- Two short posts, one on each conveyor rail, carry a bar across the belt. A pneumatic tray stop hangs from that bar.
- Datum: middle of the post's foot, on the rail's flat top, which is 40 mm wide.
- The bar is 20 mm thick and 40 high, and lies against the post's right face. Its middle is 80 mm up. Slots for M5 nuts run along it, 10 mm above and below its middle.
- A corner bracket, 40 mm high and 38 wide, holds the foot on the same face. Its two M5 holes are 24 mm up, 10 mm each side of the middle.
- Load: if the stop comes down on an obstacle, its two 16 mm pistons at 0.5 MPa lift the bar with 201 N, shared by two posts. The force acts 40.5 mm to the right of the post's face.
- 10 to 40 °C, static-protected room; 120 pieces a year.

At 110 mm long, this post is a saw cut and two holes. Slotted 6063-T6 section of 40 x 20 mm matches the rail's width, and its two slots lie 20 mm apart, where the corner bracket has its holes. Nuts in those slots hold the bracket, so the foot needs no machining. The piece is anodised.

The bar is held by M5 screws that pass through the post from the left. The two 5.5 mm holes lie on a diagonal, at 70 and 90 mm up. Each follows the middle of one of the post's slots and meets a different slot of the bar. An M5 button head, 9.5 mm across, bridges the 6.2 mm mouth and bears on both lips.

The lower screw also resists tipping. A jammed stop puts 100 N x 40.5 mm = 4 N m on each joint, and tips the bar about its upper edge, 100 mm up. The lower screw is 30 mm below that edge, so even alone it takes only about 135 N.

The model, in CadQuery:

```python
"""Bridge post. Its origin is the middle of the foot, with z up; x runs across the belt, and the bar lies against the -y face."""

import cadquery as cq

SIDES = (-1, 1)
CLEAR = {2.5: 2.9, 3: 3.4, 4: 4.5, 5: 5.5, 6: 6.6, 8: 9}
SERIES_20 = dict(cell=20, mouth=6.2, lip=1.8, room=11, depth=6.5, web=1.1, core=4.2)
CELL = 30
TIE_Z = (165, 660)
DECK_Z = TIE_Z[1] + CELL / 2
RAIL_W = 40
RAIL_TOP = DECK_Z + 2 * RAIL_W
BRIDGE = dict(z=835, top=865)


def about(half, middle=0):
    return middle - half, middle + half


def mirrored(half):
    """A symmetric outline from its right half."""
    return half + [(-x, y) for x, y in reversed(half)]


def slotted(length, cell, mouth, lip, room, depth, web, core):
    """Two cells wide in x, with six slots, two cores and a void between them."""
    half = cell / 2
    slot = cq.Workplane("XY").polyline(mirrored([
        (mouth / 2, half + 1), (mouth / 2, half - lip), (room / 2, half - lip),
        (room / 2, room / 2 + web), (half - depth - web, half - depth),
    ])).close().extrude(length)
    neck, belly, skin = half - room / 2 - 1.8, depth, half - 2
    void = cq.Workplane("XY").polyline(mirrored([
        (neck, -skin), (neck, neck - half + web), (belly, belly - half + web),
        (belly, half - belly - web), (neck, half - neck - web), (neck, skin),
    ])).close().extrude(length)
    cores = (
        cq.Workplane("XY")
        .pushPoints([(side * half, 0) for side in SIDES])
        .circle(core / 2)
        .extrude(length)
    )
    body = (
        cq.Workplane("XY")
        .rect(2 * cell, cell)
        .extrude(length)
        .edges("|Z")
        .fillet(cell / 15)
        .cut(void)
        .cut(cores)
    )
    for side in SIDES:
        for turn in (0, 180, -90 * side):
            body = body.cut(slot.rotate((0, 0, 0), (0, 0, 1), turn).translate((side * half, 0, 0)))
    return body


BRIDGE_SLOTS = about(SERIES_20["cell"] / 2)

bolt_holes = (
    cq.Workplane("XZ", origin=(0, -SERIES_20["cell"] / 2, 0))
    .pushPoints([(v, BRIDGE["z"] + v - RAIL_TOP) for v in BRIDGE_SLOTS])
    .circle(CLEAR[5] / 2)
    .extrude(-SERIES_20["cell"])
)
post = slotted(BRIDGE["top"] - RAIL_TOP, **SERIES_20).cut(bolt_holes)

result = post
```
